- Keeps a torsion spring centred on the hinge pin of a finger's middle joint, so that the coils don't sag, scrape or catch on the pin.
- Hinge pin: steel, 2.99 mm.
- Spring: seven coils of 0.7 mm wire, 5.5 mm inside with the finger open. Closing the finger winds it up another 73 degrees, and its coils tighten.
- Spring and sleeve share a slot 6.1 mm wide in the fingertip.
- The spring's torque is 41 N mm at most, so side forces are small.
- Runs dry, with one small turn at each grip.
- 1,600 a year, four to a hand.

What sets the outside diameter is the spring when wound up, not at rest. Another 73 degrees on seven coils takes the mean diameter from 6.2 to about 6.0 mm, so the inside shrinks from 5.5 to 5.3 mm. A 5 mm sleeve still leaves 0.3 mm, so the coils never lock on it, and it is large enough to keep them close to centre.

The bore is 3.1 mm, loose on the pin. The length of 5.9 mm fills the 6.1 mm slot with 0.2 mm to spare and supports every coil.

Acetal slides dry on steel and doesn't wear the spring's coating. The sleeve is a plain ring with a 0.95 mm wall, so it is turned, reamed and parted off from bar, with one end chamfered to go through the coils.

CAD program (OpenSCAD, mm):

```openscad
// Spring sleeve. The arbor that keeps a finger's spring centred on its axle

$fn = 96;

LEAD_IN = 0.3;                          // length of the chamfer on the end that goes in first; it is half as deep
AXLE_D = 3;
SPRING_SLEEVE = [5, AXLE_D + 0.1, 5.9]; // outer diameter, bore, length


// A plain sleeve whose end at z = length goes in first.
module bush(d, bore, length) {
    rotate_extrude()
        polygon([
            [bore / 2, 0],
            [d / 2, 0],
            [d / 2, length - LEAD_IN],
            [d / 2 - LEAD_IN / 2, length],
            [bore / 2, length]
        ]);
}


bush(SPRING_SLEEVE[0], SPRING_SLEEVE[1], SPRING_SLEEVE[2]);
```
